This shaft carries and drives the single driven wheel of a tow tractor, overhung from its gear case. Positions run along the axle from the tyre's mid-plane.

- Wheel: bore 50, web from 10 to 24 mm, six 11 mm holes on a 76 mm circle.
- Gear case: outer face at 44 mm, inner end of the cavity at 128.5.
- Lip seal for 40 mm, from 44.5 to 51.5.
- Bearing 35 × 72 × 17 from 53. Gear with 34 mm bore from 70 to 94, with a key 10 × 8 × 22. Spacer for 25 mm to 112. Bearing 25 × 47 × 12 to 124, then a 25 × 1.2 circlip.
- Loads: 2,550 N on the wheel, 1,790 N sideways at the floor, 125 mm below the axle, and 216 N m of torque.
- Volume: 120 a year. Oil inside the case.

Bending is greatest at the large bearing's middle, 61.5 mm from the tyre's mid-plane. There 2,550 × 0.0615 + 1,790 × 0.125 = 381 N m. On 35 mm diameter that is 90 MPa. The stress is higher at the step from 34 to 25 mm, 93.8 mm from the mid-plane. The moment falls to nothing at the small bearing's middle, at 118 mm, so 381 × 24.2 / 56.5 = 163 N m is left at the step, and on 25 mm that is 106 MPa. Both reverse every turn, so I choose heat-treated 42CrMo4.

Fatigue cracks start in sharp inner corners, so those behind the flange, at the large bearing's shoulder and at the step to 25 mm have a radius of 0.5 mm. The step from 35 to 34 mm, 69.8 mm from the mid-plane, still bears 381 × 48.2 / 56.5 = 325 N m, or 84 MPa. It is just under 0.5 mm high, so its corner has a radius of 0.4 mm. The large bearing's inner ring is itself rounded by at least 1.1 mm, so it still seats on its shoulder. The bores of gear and spacer are chamfered, and clear the radii at their steps.

The shaft is turned from bar with its wheel flange in one piece. The flange is 98 mm across and 14 mm thick, with six M10 threads, and stays 6 mm clear of the case. A 49.96 mm spigot centres the wheel.

From the flange the diameters only step down: 40, 35, 34 and 25 mm. Seal, bearings, gear and spacer therefore all go on from the tail. The gear's seat is 0.04 mm oversize for a press fit, with a keyseat 5 mm deep. The four seats are ground in one set-up, so they run true to each other.

The part in CadQuery (millimetres):

```python
"""Wheel shaft."""

import cadquery as cq

BEARINGS = {6004: (20, 42, 12), 6005: (25, 47, 12), 6206: (30, 62, 16), 6207: (35, 72, 17)}  # ISO 15
KEYS = {5: (5, 3, 2.3), 6: (6, 3.5, 2.8), 10: (8, 5, 3.3)}  # DIN 6885 by width: height, depth in the shaft, depth in the hub
BEARING_X = 53
LOW_FLOOR = 70
CASE_OUT = 112
WHEEL_SPIGOT, WHEEL_FLANGE, WHEEL_PCD, WEB_X, FLANGE_X = 50, 98, 76, 10, (24, 38)
SEAL_D = 40
WHEEL_SEAT = 34
PRESS = 0.04
SHAFT_FIT = 0.01
WHEEL_GEAR_END, OUTER_BEARING_END, SHAFT_END = 94, CASE_OUT + BEARINGS[6005][2], 127.5
CIRCLIP_GROOVE = (23.9, 1.3)

WHEEL_KEY = (10, 22, (LOW_FLOOR + WHEEL_GEAR_END) / 2)
WHEEL_SEATS = [(SEAL_D, FLANGE_X[1], BEARING_X), (BEARINGS[6207][0] + SHAFT_FIT, BEARING_X, LOW_FLOOR - 0.2),  # ground: diameter, from, to
               (WHEEL_SEAT + PRESS, LOW_FLOOR - 0.2, WHEEL_GEAR_END - 0.2), (BEARINGS[6005][0] + SHAFT_FIT, WHEEL_GEAR_END - 0.2, SHAFT_END)]
SEAT_RADII = (0.5, 0.5, 0.4, 0.5)  # in the inner corner where each seat begins, against fatigue; the third step is only 0.485 high


def at_rims(*rims):
    """Picks the circular edges given as (diameter, z)."""
    return lambda e: e.geomType() == "CIRCLE" and any(
        abs(e.radius() - d / 2) < 1e-3 and abs(e.Center().z - z) < 1e-3 for d, z in rims)


# The turned steps: diameter, from, to
spigot = (WHEEL_SPIGOT - 0.04, WEB_X + 2, FLANGE_X[0])
flange = (WHEEL_FLANGE, *FLANGE_X)
outline = [(d / 2, z) for d, start, end in [spigot, flange, *WHEEL_SEATS] for z in (start, end)]

shaft = (
    cq.Workplane("XZ")
    .polyline([(0, spigot[1]), *outline, (0, SHAFT_END)])
    .close()
    .revolve(360, (0, 0, 0), (0, 1, 0))
)

# Outer corners; the step at the end of the 6207 seat is too low for a chamfer
sharp = [spigot[:2], flange[:2], (flange[0], flange[2])]
sharp += [(WHEEL_SEATS[i][0], WHEEL_SEATS[i][2]) for i in (0, 2, 3)]
shaft = shaft.edges().filter(at_rims(*sharp)).chamfer(0.5)

for (d, start, _), radius in zip(WHEEL_SEATS, SEAT_RADII):
    shaft = shaft.edges().filter(at_rims((d, start))).fillet(radius)

# Circlip groove
clip = OUTER_BEARING_END
shaft = shaft.cut(
    cq.Workplane("XY", origin=(0, 0, clip))
    .circle(SEAL_D / 2)
    .circle(CIRCLIP_GROOVE[0] / 2)
    .extrude(CIRCLIP_GROOVE[1])
)

# Keyseat on +X
shaft = shaft.cut(
    cq.Workplane("YZ", origin=(WHEEL_SEAT / 2 - KEYS[WHEEL_KEY[0]][1], 0, WHEEL_KEY[2]))
    .slot2D(WHEEL_KEY[1], WHEEL_KEY[0], 90)
    .extrude(WHEEL_KEY[0])
)

shaft = shaft.cut(
    cq.Workplane("XY", origin=(0, 0, FLANGE_X[0]))
    .polarArray(WHEEL_PCD / 2, 0, 360, 6)
    .circle(5)  # M10
    .extrude(FLANGE_X[1] - FLANGE_X[0])
)

result = shaft
```
